- Guides steel blocks as they are slid by hand into the front of a jack, and carries the right side of the table they slide on.
- Datum: x right from the table's centre line, y forward from the jack's front wall, z up from the floor.
- Blocks: 300 mm wide and deep, 12 kg, undersides at z = 326. They arrive from above or from the front, not quite straight.
- Table deck: its side flange has its outer face at x = 151.5, from z = 277 up, with 6.6 mm holes at y = 36, 168 and 300, z = 290. The deck runs from y = 16 to 332.
- Front wall: M6 tapped holes at x = 171, z = 292 and 336.
- Lock housings overhang the wall by 17 mm from z = 402 up.
- Rain, grit, knocks. 200 a year.

One sheet can be guide, beam and bracket. Its inner face lies on the deck's flange at x = 151.5, which leaves a block 1.5 mm a side. It stands 31 mm above the deck, then flares outward at 32 degrees over a 22 mm lip, so that a crooked block set down from above is led in. The lip ends at z = 376, below the lock housings.

A crooked block from the front would catch on a square outer end, which leaves only the same 1.5 mm a side. So the sheet between z = 277 and 349 runs on 8 mm past the deck's outer end, then flares outward at 32 degrees over a last 22 mm. That opens the way to 13 mm a side and costs a third bend; the left rail's designer is asked for the same end, mirrored.

At the wall the sheet turns outward into a foot, 72 mm high, with two holes for the wall's M6 threads. No separate bracket is needed.

A block at the outer end puts 118 N × 182 mm on the table, about 11 N m on each rail. On the 4 × 72 mm section at the wall that is about 3 MPa. The foot works harder: its upper screw, 59 mm above the foot's lower edge, holds about 180 N, 17.5 mm to the side of the upright sheet's middle. That puts 3.2 N m on a strip of about 36 × 4 mm, or 33 MPa, where the sheet yields at about 160 MPa. At 2 mm it would be about 130 MPa, so the 4 mm thickness is there for the foot as well as for knocks. Aluminium 5052-H32 bends without cracking at a 4 mm inside radius, needs no paint and keeps the table light. It is laser cut, then bent three times.

The model, in OpenSCAD:

```openscad
/* Right table rail.

x = 0 is its inner face, 151.5 right of the table's centre line. y = 0 lies 178 behind the front wall's outer face, and y runs toward the rear, so the table is at negative y. z = 0 is the floor. */

$fn = 96;
eps = 0.01;

BLOCK_HALF = 150;  // half of a block's width and depth
WALL_HALF = 168;
FRONT_T = 10;
TABLE_T = 4;
TABLE_R = 4;
TABLE_HALF = BLOCK_HALF + 1.5;  // the rails leave a block 1.5 a side
TABLE_FRONT = -510;
TABLE_REAR = -194;
TABLE_BOTTOM = 277;
RAIL_KNEE = 357;
RAIL_LIP = 22;
RAIL_FLARE = 32;
RAIL_END_KNEE = TABLE_FRONT - 8;  // past the deck, the outer end flares too, and leads in a block from the front
TABLE_SCREW_Y = [-478, -346, -214];
TABLE_SCREW_Z = 290;
RAIL_FOOT_X = 183;
RAIL_FOOT_Z = [TABLE_BOTTOM, 349];
RAIL_SCREW_X = 171;
RAIL_SCREW_Z = [292, 336];
CLEARANCE = 6.6;  // M6

t = TABLE_T;
flare = RAIL_FLARE;
wall = -WALL_HALF - FRONT_T;
tip = [RAIL_LIP * sin(flare), RAIL_KNEE + RAIL_LIP * cos(flare)];
foot = RAIL_FOOT_X - TABLE_HALF;
end = RAIL_END_KNEE - RAIL_LIP * cos(flare);
lap = 1;  // the foot and the flared end reach this far into the rail

function xy(c) = [c[0], c[1]];
function unit(v) = v / norm(v);

// The arc of radius r that rounds corner c between its neighbours a and b.
function arc(a, c, b, r) =
    let (u = unit(a - c),
         v = unit(b - c),
         half = acos(u * v) / 2,
         centre = c + unit(u + v) * r / sin(half),
         from = c + u * r / tan(half) - centre,
         start = atan2(from[1], from[0]),
         turn = -sign(cross(u, v)) * (180 - 2 * half),
         steps = ceil($fn * abs(turn) / 360))
    [for (i = [0 : steps]) centre + r * [cos(start + turn * i / steps), sin(start + turn * i / steps)]];

// An outline through corners [u, v] or [u, v, radius].
module rounded_outline(corners) {
    n = len(corners);
    polygon([for (i = [0 : n - 1])
        let (c = corners[i])
        each len(c) == 3
            ? arc(xy(corners[(i + n - 1) % n]), xy(c), xy(corners[(i + 1) % n]), c[2])
            : [c]]);
}

module side_rail() {
    translate([0, TABLE_REAR, 0])
        rotate([90, 0, 0])
            linear_extrude(TABLE_REAR - TABLE_FRONT)
                rounded_outline([
                    [0, TABLE_BOTTOM],
                    [t, TABLE_BOTTOM],
                    [t, RAIL_KNEE - t * tan(flare / 2), TABLE_R],
                    [tip[0] + t * cos(flare), tip[1] - t * sin(flare)],
                    tip,
                    [0, RAIL_KNEE, TABLE_R + t]
                ]);
}

module rail_foot() {
    translate([0, 0, RAIL_FOOT_Z[0]])
        linear_extrude(RAIL_FOOT_Z[1] - RAIL_FOOT_Z[0])
            rounded_outline([
                [0, TABLE_REAR - lap],
                [t, TABLE_REAR - lap],
                [t, wall - t, TABLE_R],
                [foot, wall - t],
                [foot, wall],
                [0, wall, TABLE_R + t]
            ]);
}

// the flared outer end, as high as the foot
module flared_end() {
    translate([0, 0, RAIL_FOOT_Z[0]])
        linear_extrude(RAIL_FOOT_Z[1] - RAIL_FOOT_Z[0])
            rounded_outline([
                [0, TABLE_FRONT + lap],
                [0, RAIL_END_KNEE, TABLE_R + t],
                [tip[0], end],
                [tip[0] + t * cos(flare), end + t * sin(flare)],
                [t, RAIL_END_KNEE + t * tan(flare / 2), TABLE_R],
                [t, TABLE_FRONT + lap]
            ]);
}

module screw_hole() {
    translate([0, 0, -eps])
        cylinder(d = CLEARANCE, h = t + 2 * eps);
}

difference() {
    union() {
        side_rail();
        rail_foot();
        flared_end();
    }

    for (y = TABLE_SCREW_Y)
        translate([0, y, TABLE_SCREW_Z])
            rotate([0, 90, 0])
                screw_hole();

    for (z = RAIL_SCREW_Z)
        translate([RAIL_SCREW_X - TABLE_HALF, wall, z])
            rotate([90, 0, 0])
                screw_hole();
}
```
